On the end of a boat winch's drum shaft, a belt pulley sits some way outboard of the bearing, and something has to hold that distance. The shaft is 15 mm there. The pulley's hub, 30 mm across, ends 40.5 mm from the face of a 37 mm spray shield, which in turn rests on the bearing's inner ring. An M5 screw in the shaft's end clamps the whole row with about 3 kN. When the pulley is taken off for service, shield and bearing should stay where they are. Everything turns together at under 60 rpm in salt spray. Ten a year are wanted.

This is a sleeve in compression, 40.5 mm long, turned and parted from 6061-T6 bar. Its length sets the pulley's place, so both end faces are turned.

The bore is 15.25 mm and slides over the 15 mm shaft. The outside is 28 mm, a little under the pulley's hub, so the full ring bears on it. Inside its chamfer that ring has 390 mm², and 3 kN presses it with only 8 MPa.

The 6.4 mm wall is thicker than the load needs, but it gives an M5 set screw enough thread. The screw sits 30.5 mm from the pulley end and grips the shaft. With the pulley off, the sleeve stays put and keeps shield and bearing in place.

Both outer edges have a 0.5 mm chamfer.

The model, in OpenSCAD:

```openscad
// Pulley spacer. z = 0 lies on the pulley's hub, and z runs along the shaft to the shield; the names in _Y hold places along the same shaft on the boat.

$fn = 96;
eps = 0.01;

BEARING = [15, 28, 7];  // 6902, stainless and sealed
PULLEY_Y = -353;  // y of the pulley's outer face
PULLEY_FACE = 11.5;  // widths of its toothed face, each rim and its hub
PULLEY_RIM = 1.5;
PULLEY_HUB = 8;
PULLEY_L = PULLEY_FACE + 2 * PULLEY_RIM + PULLEY_HUB;
SEAT_END_Y = PULLEY_Y + PULLEY_L;
SHIELD_Y = -290;
SPACER_D = 28;
SPACER_SCREW_Y = -300;
SLEEVE_BORE = BEARING[0] + 0.25;

module spacer() {
    r = SLEEVE_BORE / 2;
    rim = SPACER_D / 2;
    long = SHIELD_Y - SEAT_END_Y;

    difference() {
        rotate_extrude()
            polygon([[r, 0], [rim - 0.5, 0], [rim, 0.5], [rim, long - 0.5], [rim - 0.5, long], [r, long]]);
        translate([0, 0, SPACER_SCREW_Y - SEAT_END_Y])
            rotate([90, 0, 0])
                cylinder(d = 5, h = rim + eps);
    }
}

spacer();
```
